- Holds a motor and lines it up with a planetary ring gear, in a winch worn on the thigh. One shape for both legs.
- Datum: the rear face and the axis; 0 degrees points to the thigh.
- Motor: 78 mm across, rotating shell, 15 mm pilot, four M4 on a 36 mm circle from 45 degrees, screwed from behind. From its seat to the ring gear's face: 29 mm.
- Ring gear: 79.92 mm spigot, 2 mm deep; six M3 on an 87 mm circle from 0 degrees.
- Behind: a flat plate, M4 on the same circle at ±69 degrees and at 200 (one leg) or 160 (the other).
- Angle sensor board, 27 mm across and 1 mm thick, its front 3.5 mm behind the motor's seat; two M2, 21 mm apart. Its lead leaves at 180 degrees.
- Three 3 mm phase leads and the winding thermistor's two 0.9 mm wires leave together at 90 or -90 degrees, through an oval rubber grommet made for a 14 x 5 mm slot.
- Load: 490 N sideways, 19.5 mm beyond the gear's face. Windings may reach 100 °C.

Sun and ring mesh well only if the motor's pilot and the gear's register share one axis. That makes this a turned part, in 6061-T6, which also draws heat from the motor.

It is a cup, 94 mm outside and 80 mm inside, so the 78 mm rotor turns with 1 mm to spare. The 7 mm wall has room for the M3 and M4 threads on the 87 mm circle. Between the threads from the two ends, a groove takes the outside down to 85 mm and saves weight.

The floor is 8 mm thick. A 28 mm pocket, 4.5 mm deep, holds the sensor board behind it. A ring-shaped recess lightens the floor but leaves full thickness under the motor screws.

Nine 8 mm vents face the thigh side in two rows. The row by the gear skips 0 degrees, where a case screw sits. The phase leads drop through a window and leave inside the floor, away from the rotor. A second window and a fourth M4 thread serve the other leg.

The part in CadQuery (millimetres):

```python
"""Motor housing. A cup: the motor stands on its floor, the encoder board lies in a pocket behind it, the ring gear in its mouth."""

import math
import cadquery as cq

SIDES = (1, -1)  # right, left
CLEAR = {2: 2.4, 2.2: 2.6, 2.9: 3.4, 3: 3.4, 4: 4.5, 5: 5.5, 6: 6.6}  # clearance holes by screw
PITCH = {2: 0.4, 3: 0.5, 4: 0.7, 5: 0.8, 6: 1}
LEAD_IN = 0.5
DRIVE_D = 94
DRIVE_BORE = 80
DRIVE_PCD = 87
FLOOR_T, HOUSING_L, WAIST_D, WAIST_FROM, WAIST_L = 8, 37, 85, 18, 7
HOUSING_SCREWS, CASE_BOLTS = (69, -69, 200), 6
POCKET_D, POCKET_DEPTH, MAGNET_HOLE, LEAD_GROOVE = 28, 4.5, 15, 10
FLOOR_RECESS = (48, 78)  # inner and outer diameter; as deep as the pocket
LEAD_WINDOW, LEAD_WINDOW_AT, LEAD_SLOT, LEAD_Z = (14, 11), 28.5, (14, 5), 4  # the phase leads' way through the floor
VENT_D, VENTS = 8, [(angle, 12.5) for angle in (-40, -20, 0, 20, 40)] + [(angle, 30.5) for angle in (-40, -20, 20, 40)]  # angle, z
ENCODER_SCREWS = 21
MOTOR_PCD = 36


def polar(radius, angle):
    return radius * math.cos(math.radians(angle)), radius * math.sin(math.radians(angle))


def circle_of(diameter, count, start=0):
    return [polar(diameter / 2, start + k * 360 / count) for k in range(count)]


MOTOR_HOLES = circle_of(MOTOR_PCD, 4, 45)
CASE_HOLES = circle_of(DRIVE_PCD, CASE_BOLTS)
HOUSING_HOLES = [polar(DRIVE_PCD / 2, angle) for angle in HOUSING_SCREWS]
HOUSING_TAPS = HOUSING_HOLES + [polar(DRIVE_PCD / 2, -HOUSING_SCREWS[2])]  # a fourth hole serves the other leg
ENCODER_HOLES = circle_of(ENCODER_SCREWS, 2, 90)
HOUSING_TAP, CASE_TAP = 11, 9  # depth of the drilled holes is three pitches more


def revolved(*points):
    """Turns a half section (radius, z) about z."""
    return cq.Workplane("XZ").polyline(points).close().revolve(360, (0, 0, 0), (0, 1, 0))


def blind_holes(places, z, diameter, depth, way=1):
    """Holes from the face at z, to the depth of their full diameter; way is the direction into the piece."""
    return cq.Workplane("XY", origin=(0, 0, z)).pushPoints(places).circle(diameter / 2).extrude(way * depth)


out, bore = DRIVE_D / 2, DRIVE_BORE / 2
housing = revolved(
    (POCKET_D / 2, 0), (out - LEAD_IN, 0), (out, LEAD_IN), (out, WAIST_FROM), (WAIST_D / 2, WAIST_FROM),
    (WAIST_D / 2, WAIST_FROM + WAIST_L), (out, WAIST_FROM + WAIST_L), (out, HOUSING_L), (bore + LEAD_IN, HOUSING_L),
    (bore, HOUSING_L - LEAD_IN), (bore, FLOOR_T), (MAGNET_HOLE / 2, FLOOR_T), (MAGNET_HOLE / 2, POCKET_DEPTH),
    (POCKET_D / 2, POCKET_DEPTH),
)
housing = housing.cut(
    cq.Workplane("XY").circle(FLOOR_RECESS[1] / 2).circle(FLOOR_RECESS[0] / 2).extrude(POCKET_DEPTH)
)
housing = housing.cut(  # the encoder plug's way in
    cq.Workplane("XY", origin=(-out - 1, 0, 0)).box(out + 1, LEAD_GROOVE, POCKET_DEPTH, centered=(False, True, False))
)
for way in SIDES:  # the phase leads drop through the floor and leave inside it, away from the bell; the second way serves the other leg
    window = (
        cq.Workplane("XY", origin=(0, way * LEAD_WINDOW_AT, 0))
        .rect(*LEAD_WINDOW)
        .extrude(FLOOR_T)
        .edges("|Z")
        .fillet(3)
    )
    slot = cq.Workplane("XZ", origin=(0, way * LEAD_WINDOW_AT, LEAD_Z)).slot2D(*LEAD_SLOT).extrude(-way * out)
    housing = housing.cut(window).cut(slot)
for angle, z in VENTS:  # air in under the bell's rim and out at its spokes, toward the thigh
    vent = cq.Workplane("YZ", origin=(bore - 2, 0, z)).circle(VENT_D / 2).extrude(out - bore + 3)
    housing = housing.cut(vent.rotate((0, 0, 0), (0, 0, 1), angle))
housing = (
    housing.cut(blind_holes(MOTOR_HOLES, 0, CLEAR[4], FLOOR_T))
    .cut(blind_holes(HOUSING_TAPS, 0, 4, HOUSING_TAP + 3 * PITCH[4]))
    .cut(blind_holes(ENCODER_HOLES, POCKET_DEPTH, 2, FLOOR_T - POCKET_DEPTH))
    .cut(blind_holes(CASE_HOLES, HOUSING_L, 3, CASE_TAP + 3 * PITCH[3], -1))
)

result = housing
```
